Four of these keep a 1.14 kg bench centrifuge where it is put. Heights in mm from the bench.

- The base's plastic floor lies from height 7 to 9.2, with a plain 6 mm hole for each foot, slightly flared below.
- Each foot carries about 3 N. With an unbalanced load the body is shaken sideways by about 10 N, 67 times a second; the feet must hold it on a smooth bench, yet let a user lift it off with one pull.
- Fitted by hand from below, without tools or loose parts, and not lost when the machine is lifted.
- Water, cleaner and 70% ethanol run under the machine.
- 80,000 a year.

Friction under 3 N a foot cannot be relied on against the shaking, so each foot is also a suction cup. It is 26 mm across, with a hollow 3.4 mm deep and an edge that thins toward the bench, so that it seals under a small weight. The pull needed to lift it is to be tested.

Above the cup a 12 mm shoulder bears on the floor's underside and sets the 7 mm height. A 6 mm neck fills the hole. The head over it is 7.6 mm across, so it has to be squeezed through and then stays.

Fingers cannot push it in from below, so a thin tail, 11 mm above the floor's top, reaches through first and pulls the head after it. NBR is pressed in a mould with two jaws that form the neck.

The model, in CadQuery:

```python
"""Foot."""

import cadquery as cq

wall = 2.2
z_floor = 7
foot_r = 13
foot_neck = 6


def outline(*points):
    """A polygon; a third number rounds that corner."""
    corners = [p[:2] for p in points]
    sketch = cq.Sketch().polygon(corners + corners[:1])
    for x, y, radius in (p for p in points if len(p) > 2):
        sketch = sketch.reset().vertices(cq.NearestToPointSelector((x, y, 0))).fillet(radius)
    return sketch.reset()


def turned(*points):
    """A solid of revolution about z from (radius, height) points."""
    return cq.Workplane("XZ").placeSketch(outline(*points)).revolve(360, (0, 0, 0), (0, 1, 0))


neck, z_head = foot_neck / 2, z_floor + wall

result = turned(
    (0, 3.4), (5, 3, 8), (foot_r - 0.8, 0), (foot_r, 0), (foot_r, 0.7), (6.2, 5, 1), (6, z_floor), (neck, z_floor),
    (neck, z_head), (neck + 0.8, z_head), (neck + 0.8, z_head + 0.6), (1.7, z_head + 4), (1.5, z_head + 11, 0.8), (0, z_head + 11),
)
```
